One side of a robot's wrist has an open room through which a 14 mm motor cable runs to the tilt axis, and it needs a lid against weld spatter and dust. With the tilt axis as datum, the room's flat iron rim follows circles of 133 mm radius 6 mm behind it, 138 mm at 110 mm and 88 mm at 380 mm. The rim is 24 mm wide. It has eight M6 threads, in pairs above and below the middle line: 52 mm at 102 mm ahead, then 121, 104 and 46 mm at 34, 230 and 439 mm behind. Near the tilt axis the cable bows out to 15 mm above the rim. There is no oil and no load beyond knocks. The lid comes off to reach the cable. 1,500 a year.

A flat plate would foul the cable, which stands 15 mm proud of the rim, so the lid must be a shallow dish. Its outline is 595 x 276 mm. Sand-cast aluminium A356 gives that shape with a stiff edge and stays light at the end of a long arm.

The dish is 28 mm high with a crown 6 mm thick, which leaves about 7 mm above the cable. Its sides slope in by some 40 mm towards the crown, so the pattern draws easily and tools glance off.

The rim is about as wide as the housing's and is milled flat for sealant. Spot faces leave 7 mm of metal under each M6 head. The lid positions nothing, so clearance holes are enough and there are no dowels. Paint finishes the outside.

The model, in CadQuery:

```python
"""Wrist cable cover.

The Y axis is the tilt axis and points out of the room, X points ahead and Z up. The housing's rim lies at Y = 158.
"""

import math
import cadquery as cq


def polar(r, angle, about=(0, 0)):
    return about[0] + r * math.cos(math.radians(angle)), about[1] + r * math.sin(math.radians(angle))


STOCK = 3
CLEARANCE = 6.6  # M6
SPOT_FACE = 12
WRIST_HALF = 158
WRIST = [(-6, 0, 133), (-110, 0, 138), (-380, 0, 88)]
WRIST_RIM = 24
CABLE_COVER_CREST = 186


def mirrored(spots):
    return [*spots, *((u, -v) for u, v in spots if v)]


CABLE_COVER_BOLTS = mirrored([(102, 52), (-34, 121), (-230, 104), (-439, 46)])
CABLE_COVER_SEAT = WRIST_HALF + 7


def belt(level, grow=0):
    """Lines and arcs laid like a belt, counter-clockwise, round the circles."""
    front, middle, back = WRIST
    # directions of the normals of the two upper straights
    n1, n2 = (
        180 - math.degrees(math.acos((a[2] - b[2]) / (a[0] - b[0])))
        for a, b in ((front, middle), (middle, back))
    )

    def rim(circle, angle):
        return polar(circle[2] + grow, angle, circle)

    return (
        cq.Workplane("XZ", origin=(0, level, 0))
        .moveTo(*rim(front, -n1))
        .threePointArc(rim(front, 0), rim(front, n1))
        .lineTo(*rim(middle, n1))
        .threePointArc(rim(middle, (n1 + n2) / 2), rim(middle, n2))
        .lineTo(*rim(back, n2))
        .threePointArc(rim(back, 180), rim(back, -n2))
        .lineTo(*rim(middle, -n2))
        .threePointArc(rim(middle, -(n1 + n2) / 2), rim(middle, -n1))
        .close()
        .val()
    )


def lofted(rows):
    """A ruled body through rows (level, grow, radius of the edge there)."""
    body = cq.Workplane(obj=cq.Solid.makeLoft([belt(level, grow) for level, grow, _ in rows], True))
    for level, _, radius in rows:
        if radius:
            body = body.edges().filter(lambda e: abs(e.Center().y - level) < 1e-3).fillet(radius)
    return body


wrist_cable_cover_body = lofted([(WRIST_HALF - 2, 0, 0), (WRIST_HALF + 10, -1, 4), (CABLE_COVER_CREST, -40, 20)])
wrist_cable_cover_core = lofted([(WRIST_HALF - 30, -22, 0), (WRIST_HALF + 9, -WRIST_RIM, 4), (CABLE_COVER_CREST - 6, -42, 12)])

facing = (
    cq.Workplane("XZ", origin=(0, WRIST_HALF, 0))
    .center(-172.5, 0)
    .rect(615, 290)
    .extrude(2 * STOCK)
)

seats = cq.Workplane("XZ", origin=(0, CABLE_COVER_SEAT, 0)).pushPoints(CABLE_COVER_BOLTS)
holes = seats.circle(CLEARANCE / 2).extrude(CABLE_COVER_SEAT - WRIST_HALF + 1)
spot_faces = (
    cq.Workplane("XZ", origin=(0, CABLE_COVER_SEAT, 0))
    .pushPoints(CABLE_COVER_BOLTS)
    .circle(SPOT_FACE / 2)
    .extrude(-20)
)

result = (
    wrist_cable_cover_body
    .cut(wrist_cable_cover_core)
    .cut(facing)
    .cut(holes)
    .cut(spot_faces)
)
```
